- Warm air leaves a centrifuge's guard ring under the deck. This part leads it to the vents in the left wall, so that the motor doesn't draw it in again.
- Datum: spin axis at bench level; x to the user's left, y to the front, z up, in mm.
- Guard ring: outer radius 163; air slots from 19 to 52.5° (from x toward y), z 224 to 245.
- Left wall: inner face at x 178.5; vents from y 52 to 176, z 224.5 to 249.5.
- Deck: underside at z 256.5.
- Keep clear of the lock's solenoid, which fills x 52 to 116, y 165 to 203.
- The part is fitted in the shell first and comes down over the ring with it.
- Air: about 13 l/s, up to 20 K above the room. No other load.
- Quantity: 3,000 a year.

Ring, deck and side wall already close three sides of the channel. Only a floor and two end walls are missing, and one sheet with three bends gives them. It carries nothing but air, so 1 mm aluminium is enough, laser-cut and left bare.

- The floor lies at z 220, just below slots and vents. Its curved edge has a radius of 165.5 mm, which leaves 2.5 mm to the ring when the shell is lowered. The end of the rear wall comes closest, with 1.9 mm.
- The end walls meet the ring at about 17 and 55°, outside its slots. They stop 0.7 mm under the deck.
- The front wall runs at 28° to the x axis. So it takes in the foremost vent, at y 176, and still passes the solenoid's corner with about 14 mm to spare.
- A flange turned down along the side wall is bonded to it. Its flat part is about 122 × 19 mm, or 2,300 mm², and no screw shows outside.

CAD program (CadQuery, mm):

```python
"""Air duct. Under the deck, it leads the bowl's air from the ring's slots to the side vents.

Drawn with the floor's underside at z = 0, which lies 220 mm above the bench; x and y are the brief's.
"""

from math import cos, radians, sin
import cadquery as cq


def polar(r, angle):
    return r * cos(radians(angle)), r * sin(radians(angle))


SHEET = 1.5
HALF_W = 180
DECK = 258
DUCT_T, DUCT_Z, DUCT_R, DUCT_REAR, DUCT_ANGLE, DUCT_SLANT = 1, 220, 165.5, 48, 55, 28


def flange(origin, x_dir, normal, height, length, t=DUCT_T):
    """A bent edge: a quarter bend outward along x_dir, then straight up to the height."""
    r_in, r_out = t, 2 * t
    bend = (0, r_out)  # centre of the bend
    k = sin(radians(45))
    return (
        cq.Workplane(cq.Plane(origin=origin, xDir=x_dir, normal=normal))
        .moveTo(0, 0)
        .threePointArc((r_out * k, bend[1] - r_out * k), (r_out, bend[1]))
        .lineTo(r_out, height)
        .lineTo(r_in, height)
        .lineTo(r_in, bend[1])
        .threePointArc((r_in * k, bend[1] - r_in * k), (0, t))
        .close()
        .extrude(length)
    )


t, edge, start = DUCT_T, HALF_W - SHEET - 2 * DUCT_T, polar(DUCT_R, DUCT_ANGLE)
inner, length = (DUCT_R ** 2 - DUCT_REAR ** 2) ** 0.5, (edge - start[0]) / cos(radians(DUCT_SLANT))
corner = (edge, start[1] + polar(length, DUCT_SLANT)[1])
wall_h = DECK - SHEET - DUCT_Z - 0.7

floor = (
    cq.Workplane("XY")
    .moveTo(inner, DUCT_REAR)
    .lineTo(edge, DUCT_REAR)
    .lineTo(*corner)
    .lineTo(*start)
    .threePointArc(polar(DUCT_R, 36), (inner, DUCT_REAR))
    .close()
    .extrude(t)
)
slanted_wall = flange(
    (*start, 0), (*polar(1, DUCT_SLANT + 90), 0), (*polar(1, DUCT_SLANT), 0), wall_h, length
)
rear_wall = flange((edge, DUCT_REAR, 0), (0, -1, 0), (-1, 0, 0), wall_h, edge - inner)
side_lip = flange(
    (edge, DUCT_REAR + 3, t), (1, 0, 0), (0, 1, 0), t + 20, corner[1] - 6 - (DUCT_REAR + 3)
)

result = floor.union(slanted_wall).union(rear_wall).union(side_lip)
```
